Each of the two clear doors on a laboratory instrument is pulled open by a small handle.

- It sits on the outer face of a 5 mm acrylic door, which is convex to a radius of 106 mm.
- An M4 screw comes through the door from inside and stands 10 mm out of the outer face.
- Two wet or gloved fingertips pull it with up to 5 N.
- It must not scratch or crack the acrylic.
- 400 a year; no mould will be made.

Without a mould, turning from bar is the natural route. Black acetal cuts cleanly, shrugs off water and is softer on acrylic than metal.

The head is 21 mm across and the neck 9 mm, so fingertips find 6 mm of undercut to pull against and need not squeeze. The whole knob is 22 mm long, with a domed end and a rounded rim.

The foot widens to 15 mm to steady it. On the 106 mm curve a flat foot of that size stands off by only 0.27 mm at its edge, so I leave it flat and avoid a second operation. A blind M4 thread 12 mm deep takes the 10 mm of screw with room to tighten, and no metal shows in front.

The part in FreeCAD (millimetres):

```python
"""Knob."""

import math

import FreeCAD as App
import Part
from FreeCAD import Vector

CORE = {2: 1.6, 3: 2.5, 4: 3.3, 6: 5, 8: 6.8, 10: 8.5}
KNOB_D, KNOB_L, KNOB_NECK, KNOB_FOOT = 21, 22, 9, 15
KNOB_THREAD = 12


def tapped(m, depth):
    """A blind thread, with its core hole three pitches deeper."""
    thread = Part.makeCylinder(m / 2, depth)
    core = Part.makeCylinder(CORE[m] / 2, depth + 3 * (m - CORE[m]))
    return thread.fuse(core)


def rims(shape, radius):
    return [
        e
        for e in shape.Edges
        if not e.Degenerated
        and isinstance(e.Curve, Part.Circle)
        and abs(e.Curve.Radius - radius) < 0.01
    ]


r, neck, foot = KNOB_D / 2, KNOB_NECK / 2, KNOB_FOOT / 2
dome = (r**2 + 3**2) / (2 * 3)  # radius of the domed top, 3 high
dome_mid = Vector(r / 2, 0, KNOB_L - dome + math.sqrt(dome**2 - (r / 2) ** 2))

points = [
    Vector(x, 0, z)
    for x, z in [(0, 0), (foot, 0), (foot, 3), (neck, 6), (neck, 11), (r, 15), (r, KNOB_L - 3)]
]
top = Vector(0, 0, KNOB_L)
edges = [Part.LineSegment(a, b).toShape() for a, b in zip(points, points[1:])]
edges.append(Part.Arc(points[-1], dome_mid, top).toShape())
edges.append(Part.LineSegment(top, points[0]).toShape())

knob = Part.Face(Part.Wire(edges)).revolve(Vector(0, 0, 0), Vector(0, 0, 1), 360)
knob = knob.makeFillet(3, rims(knob, neck))
knob = knob.makeFillet(2, rims(knob, r))
knob = knob.cut(tapped(4, KNOB_THREAD))

result = knob
Part.show(result)
```
